In a toy's wheel module, torque must pass from a gear on one side of a tyre to the roller's gear on the other. This part does that, turning freely on a fixed steel pin of 1.5 mm. The pin's axis is the datum; w runs along it.

- The roller's acetal gear has 66 teeth, module 0.4, at w 4.8 to 6.6. Its axle is 17.6 mm away, and the roller must turn three times slower than this part.
- The tyre, radius 15.5 on that axle, fills w 7 to 10.6 and must not be touched.
- The driving gear sits between w 11.2 and 12.7 and slides on from the w 12.7 end. It must not slip round.
- Fixed walls stand at w 4.55 and 12.85.
- Torque: 10 mN m in use, 17 at most.
- Four go in each toy: 400,000 a year.

A third of 66 gives 22 teeth, and (22 + 66) × 0.4 / 2 = 17.6 mm fits the given axle distance. The teeth are 1.6 mm wide. PA6 runs well against the acetal gear, and moulding makes teeth and shaft in one shot.

Past the tyre only a thin neck fits. It starts at 3.2 mm and widens slightly toward the teeth for draft. Its gap to the tyre is 17.6 − 15.5 − 1.64 = 0.46 mm.

The far end has two flats, 2.7 mm apart, through which the other gear drives it. With the 1.65 mm bore this is the weakest section. Taken as a 2.7 mm tube, it sees about 5 MPa of shear at 17 mN m.

The part is 8 mm long, which leaves 0.15 mm to each wall. The mould's gate sits in a 0.3 mm dimple in the toothed end, so its stub cannot rub on the near wall.

The part in CadQuery (millimetres):

```python
"""Second pinion."""

from math import acos, cos, degrees, pi, radians, sin, tan
import cadquery as cq

DIMPLE, DIMPLE_DEEP, DIMPLE_R = 1.4, 0.3, 2.8  # sinks the gate of a gear that runs close to a wall
MODULE = 0.4
PRESSURE = 20
DEDENDUM = 1.3
BACKLASH = 0.06
SECOND_PINION_Z = 22
NECK_D, NECK_FLATS, SECOND_W = 3.2, 2.7, (4.7, 6.3, 11.2, 12.7)  # pinion, neck, wheel
GEAR_PIN = 1.5
GEAR_PLAY = 0.15


def polar(r, angle):
    return r * cos(radians(angle)), r * sin(radians(angle))


def turned(profile):
    """A solid of revolution about z from (radius, z) corners."""
    return cq.Workplane("XZ").polyline(profile).close().revolve(360, (0, 0, 0), (0, 1, 0))


def cone(x, y, root, tip, d, draft):
    """A round body of diameter d at its root that narrows toward its tip."""
    return turned([(0, root), (d / 2, root), (d / 2 - abs(tip - root) * tan(radians(draft)), tip), (0, tip)]).translate((x, y, 0))


def bore(mouth, end, d, lead):
    """A cored hole with a lead-in at its mouth."""
    return turned([(0, mouth), (d / 2 + lead, mouth), (d / 2, mouth + lead), (d / 2, end), (0, end)])


def involute(angle):
    return tan(angle) - angle


def tooth_half(teeth, radius):
    """Half the angle that a tooth fills at this radius."""
    pitch, pressure = MODULE * teeth / 2, radians(PRESSURE)
    thick = MODULE * pi / 2 - BACKLASH
    return thick / (2 * pitch) + involute(pressure) - involute(acos(min(1, pitch * cos(pressure) / radius)))


def gear(teeth, z0, z1):
    """An involute spur gear from z0 to z1, with a tooth on +x."""
    pitch = MODULE * teeth / 2
    root, tip = pitch - MODULE * DEDENDUM, pitch + MODULE
    start = pitch * cos(radians(PRESSURE))
    middle = (start + tip) / 2

    def flank(k, radius, way):
        return polar(radius, 360 * k / teeth + way * degrees(tooth_half(teeth, radius)))

    outline = cq.Workplane("XY", origin=(0, 0, z0)).moveTo(*flank(-1, root, 1))
    for k in range(teeth):
        outline = (
            outline.lineTo(*flank(k, root, -1))
            .lineTo(*flank(k, start, -1))
            .threePointArc(flank(k, middle, -1), flank(k, tip, -1))
            .lineTo(*flank(k, tip, 1))
            .threePointArc(flank(k, middle, 1), flank(k, start, 1))
            .lineTo(*flank(k, root, 1))
        )
    return outline.close().extrude(z1 - z0)


def gate_dimple(z):
    return cone(DIMPLE_R, 0, z, z + DIMPLE_DEEP, DIMPLE, 20)


def neck_end(z0, z1):
    """The end of the second pinion's neck, whose two flats take the second gear's torque."""
    plane = cq.Workplane("XY", origin=(0, 0, z0))
    flats = plane.box(6, NECK_FLATS, z1 - z0, centered=(True, True, False))
    return plane.circle(NECK_D / 2).extrude(z1 - z0).intersect(flats)


pinion0, pinion1, wheel0, wheel1 = SECOND_W
result = (
    gear(SECOND_PINION_Z, pinion0, pinion1)
    .union(cone(0, 0, wheel0, pinion1, NECK_D, -0.6))
    .union(neck_end(wheel0, wheel1))
    .cut(gate_dimple(pinion0))
    .cut(bore(pinion0, wheel1, GEAR_PIN + GEAR_PLAY, 0.2))
)
```
